A battery module needs a front panel that leads it into a steel bay 66.4 mm wide, lets cooling air in and holds the front end of a light pipe. It sits on a 61 mm wide, 1 mm steel wall whose front is 2 mm behind the panel's face and whose top is at z 18.3; that wall has 2.2 mm holes at x -27, -2.5 and 22, z 13.2, and six 3.7 mm air slots at 4.9 mm pitch from x -18.2, z 7.1 (x from the centre, z from 1 mm under the bay's floor). A lever passes below, up to z 3.1; a 5.5 mm nut comes through at x 14.4, z 7.5; the pipe, 2.5 mm with a 3.8 x 0.7 mm head, is at x 28.4, z 12.1, behind a 0.25 mm cover film; and the carrier's side walls, 65 mm apart outside, begin 4.8 mm back. Yearly need: 20,000, in flame-retardant material.

With air holes, a recess and fixings in one piece, 20,000 a year suits an injection moulding, in PC-ABS V-0. The plate is 66 x 14.9 x 2 mm. That leaves 0.2 mm a side in the bay and 0.3 mm above the lever.

Ears at both ends run back to y 4.5, just short of the side walls. They taper by 0.6 mm a side to 64.8 mm, slightly inside the carrier's 65 mm, so they lead the panel in and their rear edges don't catch on the bay's mouth.

Three 2 mm pegs pass through the steel wall and are heat-staked to 3.4 mm heads, which saves screws. The vents are hexagons 3.9 mm across flats, with 1 mm webs between them. The film lies in a recess 0.25 mm deep with 0.2 mm of gap round it. Behind that, a 5 mm pocket takes the pipe's head and leaves room for a gate mark on its rim.

CAD program (FreeCAD, mm):

```python
"""Bezel."""

import math

import FreeCAD as App
import Part
from FreeCAD import Vector

CORNER_R = 0.5
BEZEL_W, BEZEL_H, BEZEL_T, BEZEL_Z = 66, 14.9, 2, 3.4
BEZEL_TOP = BEZEL_Z + BEZEL_H
EAR_T, EAR_Y, EAR_LEAD = 1.5, 4.5, 0.6  # the ears taper to the sled's width and lead the bezel into the bay
RIM, OVERLAY_T, OVERLAY_GAP = 0.7, 0.25, 0.2
VENTS, VENT_AF, VENT_PITCH, VENT_X0, VENT_Z = 6, 3.9, 4.9, -18.2, 7.1
VENT_XS = [VENT_X0 + i * VENT_PITCH for i in range(VENTS)]
SCREW_X, SCREW_Z = 14.4, 7.5
WINDOW_X = 28.4
WINDOW_Z = 12.1
PEG_D, PEG_PLAY, PEG_HEAD_D, PEG_HEAD_H = 2, 0.2, 3.4, 0.6  # heat stakes
BEZEL_PEGS = [(x, 13.2) for x in (-27, -2.5, 22)]
OVERLAY_X, OVERLAY_Z = BEZEL_W / 2 - RIM, BEZEL_Z + RIM
OVERLAY_OUTLINE = [
    (-OVERLAY_X, OVERLAY_Z), (-21.4, OVERLAY_Z), (-21.4, 10.2), (SCREW_X - 6, 10.2), (SCREW_X - 6, 13.6),
    (SCREW_X + 6, 13.6), (SCREW_X + 6, OVERLAY_Z), (OVERLAY_X, OVERLAY_Z),
    (OVERLAY_X, BEZEL_TOP - RIM), (-OVERLAY_X, BEZEL_TOP - RIM)]
SHEET = 1
WALL_TOP = 18.6
FRONT_Y = BEZEL_T + SHEET
NUT_D = 5.5
PIPE_D = 2.5
PIPE_HEAD_L = 0.7
PIPE_PLAY = 0.2
PIPE_POCKET_D = 5  # leaves room for the gate mark on the head


def symmetric(half):
    """An outline from its right half."""
    return half + [(-x, y) for x, y in half[::-1]]


def polygon_face(points):
    """A face inside a closed outline."""
    return Part.Face(Part.makePolygon(points + points[:1]))


def cylinder_y(d, length, x, y, z):
    """A cylinder that runs towards +Y."""
    return Part.makeCylinder(d / 2, length, Vector(x, y, z), Vector(0, 1, 0))


staked = True

bezel = Part.makeBox(BEZEL_W, EAR_Y, BEZEL_H, Vector(-BEZEL_W / 2, 0, BEZEL_Z))
bezel = bezel.makeFillet(CORNER_R, [e for e in bezel.Edges if e.BoundBox.YLength > EAR_Y / 2])
bezel = bezel.makeFillet(0.3, [e for e in bezel.Edges if all(abs(v.Y) < 1e-5 for v in e.Vertexes)])
ears = polygon_face([
    Vector(x, y, 0)
    for x, y in symmetric([(BEZEL_W / 2, 0), (BEZEL_W / 2, BEZEL_T), (BEZEL_W / 2 - EAR_LEAD, EAR_Y)])
]).extrude(Vector(0, 0, WALL_TOP))
bezel = bezel.common(ears)
bezel = bezel.cut(
    Part.makeBox(BEZEL_W - 2 * EAR_T, EAR_Y, WALL_TOP, Vector(-BEZEL_W / 2 + EAR_T, BEZEL_T, 0))
)

overlay = polygon_face([Vector(x, 0, z) for x, z in OVERLAY_OUTLINE])
overlay = overlay.makeOffset2D(OVERLAY_GAP, join=2)  # sharp corners
bezel = bezel.cut(overlay.extrude(Vector(0, OVERLAY_T, 0)))

vent_r = VENT_AF / 2 / math.cos(math.pi / 6)
for vent_x in VENT_XS:
    vent = polygon_face([
        Vector(vent_x + vent_r * math.sin(i * math.pi / 3), 0, VENT_Z + vent_r * math.cos(i * math.pi / 3))
        for i in range(6)
    ])
    bezel = bezel.cut(vent.extrude(Vector(0, BEZEL_T, 0)))
bezel = bezel.cut(cylinder_y(NUT_D + 2 * PEG_PLAY, BEZEL_T, SCREW_X, 0, SCREW_Z))
bezel = bezel.cut(cylinder_y(PIPE_D + PIPE_PLAY, BEZEL_T, WINDOW_X, 0, WINDOW_Z))
bezel = bezel.cut(cylinder_y(PIPE_POCKET_D, OVERLAY_T + PIPE_HEAD_L, WINDOW_X, 0, WINDOW_Z))

head_d = PEG_HEAD_D if staked else PEG_D
head_h = PEG_HEAD_H * (PEG_HEAD_D / head_d) ** 2
for x, z in BEZEL_PEGS:
    bezel = bezel.fuse(cylinder_y(PEG_D, SHEET, x, BEZEL_T, z))
    bezel = bezel.fuse(cylinder_y(head_d, head_h, x, FRONT_Y, z))

result = bezel.removeSplitter()
Part.show(result)
```
